- Lower cover round the charging end of a vehicle, seen from outside.
- Datum: x and y from the vehicle's middle, z from the floor.
- Deck above sets the outline: end at x 500, sides at y ±375, 45 mm corners.
- Frame posts: faces at x 261, M5 screws from behind, through 9 mm holes under heavy washers, at y ±358.5, z 130.75 and 220.75.
- Base plate: z 46.5 to 49.5, 738 mm wide beyond x 261, edge at x 496, notched 40 mm wide back to x 460 at y -150 to let the charging socket down; M4 threads at x 484, y 0 and ±110.
- A scanner needs z 178 to 233 open from x 275 outward.
- Contact block: boss 103.5 × 53.5 mm, corners 5 mm, centred at y 0, z 141, clamped between 120 × 66 mm plates.
- Charging socket: 24 mm body at y -150, z 82, four M3 on 31 mm square.
- For removal the cover drops 36 mm, then slides off along x. The frame may be 2 mm out.
- 150 a year.

At 150 a year a bent sheet wins over anything that needs its own tool. The skin is 1.5 mm S355, laser cut and bent at the two corners, with flanges at its ends.

The band runs from z 45 to 178; only the strips behind x 275 rise to 233, to reach the upper post screws. The 29 mm end flanges take M5 clinch nuts in 6.4 mm holes, since the screws come from behind.

Removal shapes the flanges. They end at z 86.5, and below them the sides end plain at x 261. A slit under each flange, 2 mm high and 5 mm deep, frees its bend. Let down 36 mm, the flange then stops at 50.5, 1 mm above the plate.

The plain sides pass outside the plate: their inner faces at y ±373.5 leave 4.5 mm to it, and 2.5 mm with the cover 2 mm off. A 5 mm hem would end at y ±370, 1 mm outside the plate, so a cover that lies 2 mm to one side would run 1 mm into it; and a 5 mm leg is too short to rest on the usual die for 1.5 mm sheet.

A 28 mm lip reaches under the plate. Its three holes are 8 mm for M4, which gives the 2 mm of shift.

The contact window is 104 × 54 mm, 0.25 mm clear of the boss all round and hidden by the clamping plates. The socket gets a 24.4 mm hole and four of 3.4 mm.

The part in build123d (millimetres):

```python
"""Charging end skin."""

import math
from build123d import *

SIDES = (1, -1)  # left (+y) and right; charging end (+x) and front
QUADRANTS = [(sx, sy) for sx in SIDES for sy in SIDES]
UP = (Align.CENTER, Align.CENTER, Align.MIN)
DOWN = (Align.CENTER, Align.CENTER, Align.MAX)
CLEAR = {3: 3.4, 4: 4.5, 5: 5.5, 6: 6.6, 8: 9}  # ISO 273 clearance holes


def mirrored(*points):
    """Each point in all four quadrants."""
    return [(sx * x, sy * y) for x, y in points for sx, sy in QUADRANTS]


LENGTH, WIDTH, CORNER = 1000, 750, 45
END, SIDE = LENGTH / 2, WIDTH / 2
SKIRT_Z = 45
DECK_TOP, DECK_T = 320, 10
DECK_Z = DECK_TOP - DECK_T
SKIN_T, SKIN_R = 1.5, 2.5
SLOT_LOW, SLOT_HIGH = 178, 233
SLOT_X = 275  # where the scanning slot begins
COVER_X = 261  # edge of the end covers
COVER_FLANGE = 29
SLIT_DEEP, SLIT_H = 5, 2  # under each end flange, 1 mm past its bend
COVER_LIP = 28
LIP_RELIEF = 2
COVER_DROP = 36  # an end cover is let down so far, to pass under its scanner, and then drawn off; deck and scanner stay on
COVER_HOLES = {4: 8, 5: 9}  # under heavy washers, they let a cover lie 2 mm off the welded frame's holes
LIP_HALF = SIDE - CORNER - 4
LIP_SCREWS = [(END - 16, y) for y in (-110, 0, 110)]  # where the frame stiffens the base plate
CLINCH_NUTS = {5: (6.4, 8.7, 2), 6: (8.7, 11, 4)}  # hole, body, height
CONTACT_Z = 141
WINDOW_W = 104
WINDOW_H = 54
WINDOW_R = 5
SOCKET_Y = -150
SOCKET_Z = 82
SOCKET_BODY = 24
SOCKET_SCREWS = mirrored((15.5, 15.5))
BASE_Z, BASE_T = SKIRT_Z + SKIN_T, 3
BASE_TOP = BASE_Z + BASE_T
FLANGE_LOW = BASE_TOP + COVER_DROP + 1  # the flanges clear the base plate as the cover is let down
PAD_T = 8
PAD_Z = DECK_Z - PAD_T
POST = 30
FLANGE_SCREW_Z = 45
POST_MID = (PAD_Z + BASE_TOP) / 2
FLANGE_SCREWS = [(sy * (SIDE - SKIN_T - POST / 2), POST_MID + sz * FLANGE_SCREW_Z) for sy, sz in QUADRANTS]


def near(vertices, point):
    return min(vertices, key=lambda v: math.hypot(v.X - point[0], v.Y - point[1]))


def strip(points, t, r):
    """Section of a bent sheet: one face runs through the points, the metal lies to their left, r is the inside radius."""
    ways = [(Vector(b) - Vector(a)).normalized() for a, b in zip(points, points[1:])]
    pairs = list(zip([ways[0], *ways], [*ways, ways[-1]]))
    left = [Vector(p) + Vector(-(a + b).Y, (a + b).X) * (t / (1 + a.dot(b))) for p, (a, b) in zip(points, pairs)]
    with BuildSketch() as section:
        Polygon(*points, *[(q.X, q.Y) for q in reversed(left)], align=None)
        for p, q, (a, b) in list(zip(points, left, pairs))[1:-1]:
            outside, inside = (p, (q.X, q.Y)) if a.cross(b).Z > 0 else ((q.X, q.Y), p)
            fillet(near(section.vertices(), inside), r)
            fillet(near(section.vertices(), outside), r + t)
    return section.sketch


def round_the_end(half):
    """A line round one end of the body, from the right side to the left, given its left half from the side inward."""
    return [(x, -y) for x, y in half] + half[::-1]


def bore(points, d, start, depth):
    """Plain holes along z in the piece that is being built, from start upward."""
    with Locations(*[(x, y, start) for x, y in points]):
        Cylinder(d / 2, depth, align=UP, mode=Mode.SUBTRACT)


def facing(origin, z, x=None):
    """The place at origin whose z axis points along z."""
    return Location(Plane(origin, x_dir=x or ((0, 1, 0) if z[0] and not z[1] else (1, 0, 0)), z_dir=z))


def band(low, high, flange):
    """A strip bent round the end of the body, with an inner flange at each side."""
    with BuildPart() as skin:
        with BuildSketch(Plane.XY.offset(low)):
            add(strip(round_the_end([(COVER_X, SIDE - flange), (COVER_X, SIDE), (END - CORNER, SIDE), (END, SIDE - CORNER)]), SKIN_T, SKIN_R))
        extrude(amount=high - low)
    return skin.part


def make_front_end_skin():
    with BuildPart() as skin:
        add(band(SKIRT_Z, SLOT_HIGH, COVER_FLANGE))
        with Locations((COVER_X, 0, FLANGE_LOW)):  # no flange or bend below this
            Box(2 * SLIT_DEEP, LENGTH, 2 * COVER_DROP, align=DOWN, mode=Mode.SUBTRACT)
        with Locations(*[(COVER_X + SLIT_DEEP / 2, s * (SIDE - SKIN_T / 2), SKIRT_Z) for s in SIDES]):  # plain ends of the sides, up to the slits
            Box(SLIT_DEEP, SKIN_T, FLANGE_LOW - SLIT_H - SKIRT_Z, align=UP)
        with Locations(*[facing((COVER_X, y, z), (1, 0, 0)) for y, z in FLANGE_SCREWS]):
            Cylinder(CLINCH_NUTS[5][0] / 2, 4 * SKIN_T, mode=Mode.SUBTRACT)
        with Locations((SLOT_X, 0, SLOT_LOW)):  # scanning slot
            Box(END, LENGTH, DECK_TOP, align=(Align.MIN, Align.CENTER, Align.MIN), mode=Mode.SUBTRACT)
        with Locations((END, 0, SKIRT_Z)):  # lip under the base plate, between reliefs
            Box(10, 2 * (LIP_HALF + LIP_RELIEF), SKIN_T + SKIN_R + 1, align=UP, mode=Mode.SUBTRACT)
        with BuildSketch(Plane.XZ):
            add(strip([(END - COVER_LIP, SKIRT_Z), (END, SKIRT_Z), (END, SKIRT_Z + 10)], SKIN_T, SKIN_R))
        extrude(amount=LIP_HALF, both=True)
        bore(LIP_SCREWS, COVER_HOLES[4], SKIRT_Z, SKIN_T)
    return skin.part


with BuildPart() as skin:
    add(make_front_end_skin())
    with BuildSketch(Plane.YZ.offset(END)):
        with Locations((0, CONTACT_Z)):
            RectangleRounded(WINDOW_W, WINDOW_H, WINDOW_R)
        with Locations((SOCKET_Y, SOCKET_Z)):
            Circle(SOCKET_BODY / 2 + 0.2)
            with Locations(*SOCKET_SCREWS):
                Circle(CLEAR[3] / 2)
    extrude(amount=-SKIN_T, mode=Mode.SUBTRACT)

result = skin.part
```
